A chain cover at the end of a robot's washing brush needs a bottom that also carries a plastic skid, 6 mm thick and held by two M4 screws at x ±35. From the brush axis, with x across and z up, the cover's side walls end at z −6, with inner faces at x −112.5 and 111.5; an outer face plate closes it 65 mm from the hood's end. The end plate inside has a tongue reaching down to z −56, from x −58 to 55 there and from −67 to 64 at z −6. The skid's sole must lie at z −64, 10 mm above the glass, and may carry the head's 150 N over a panel edge. Spray reaches it, and 600 are needed a year.

The bottom has to follow the tongue and end at the right height for the skid. With a 6 mm skid whose sole is at z −64, the pan's underside must lie at z −58. In 1.5 mm sheet its inner face is then at −56.5, just below the tongue.

I laser-cut it from 5052 and fold it four times with 4 mm inside radii. The trough is 117 mm wide at the bottom, from x −60 to 57, and its sides lean outward to −69 and 66 at z −6. From there, level ledges run out to the cover's walls and stop 0.2 mm and 0.5 mm short, which is close enough to weld. The leaning sides keep about 0.4 mm from the tongue, so the cover slides on without being forced.

The trough's folds stiffen the thin floor under the 150 N. Two 5.4 mm holes at x ±35, midway along the pan's 64.7 mm length, which stops 0.3 mm short of the hood, take pressed-in M4 nuts, since the sheet is too thin for threads.

The part in CadQuery (millimetres):

```python
"""Cap pan.

x runs across and y up from the brush axis, so y here is the brief's z; z runs along the brush, from the pan's end at the hood.
"""

import cadquery as cq

CLINCH = {4: (5.4, 7.9), 5: (6.4, 8.7)}  # hole and body of a self-clinching nut
SEAM = 0.3  # gap between the hood's end and the pan
WALL = -114
SKIRT_OUT = 113
SKIRT_LOW = -6
HOOD_T = 1.5
HOOD_BEND = 4
HOOD_TO = 709
CAP_TO = 776
CAP_FACE_T = 2
SKID_LOW = -64
SKID_T = 6
SKID_SCREWS = (-35, 35)
PAN_LOW = SKID_LOW + SKID_T
PAN_LINE = [(66, SKIRT_LOW), (57, PAN_LOW), (-60, PAN_LOW), (-69, SKIRT_LOW)]


def inset(points, by):
    """A line of corners, moved to its right."""
    corners = [cq.Vector(*p) for p in points]
    rights = [cq.Vector((b - a).y, -(b - a).x).normalized() for a, b in zip(corners, corners[1:])]
    pairs = zip([rights[0], *rights], [*rights, rights[-1]])
    return [(p + (m + n) * (by / (1 + m.dot(n)))).toTuple()[:2] for p, (m, n) in zip(corners, pairs)]


def folded(points, t, r, length):
    """A folded sheet, length long. One face runs through points, and the metal lies on its right; r is the inside radius."""
    back = inset(points, t)
    sheet = cq.Workplane("XY").polyline([*points, *back[::-1]]).close().extrude(length)
    for a, b, c, behind in zip(points, points[1:], points[2:], back[1:]):
        turns_right = (b[0] - a[0]) * (c[1] - b[1]) < (b[1] - a[1]) * (c[0] - b[0])
        inner, outer = (behind, b) if turns_right else (b, behind)
        sheet = sheet.edges(cq.selectors.NearestToPointSelector((*inner, length / 2))).fillet(r)
        sheet = sheet.edges(cq.selectors.NearestToPointSelector((*outer, length / 2))).fillet(r + t)
    return sheet


CAP_FROM = HOOD_TO + SEAM
CAP_DEEP = CAP_TO - CAP_FACE_T - CAP_FROM

line = [(SKIRT_OUT - HOOD_T - 0.5, SKIRT_LOW), *PAN_LINE, (WALL + HOOD_T + 0.2, SKIRT_LOW)]
pan = (
    folded(line, HOOD_T, HOOD_BEND, CAP_DEEP)
    .copyWorkplane(cq.Workplane("XZ", origin=(0, PAN_LOW, CAP_DEEP / 2)))
    .pushPoints([(x, 0) for x in SKID_SCREWS])
    .hole(CLINCH[4][0], HOOD_T)
)

result = pan
```
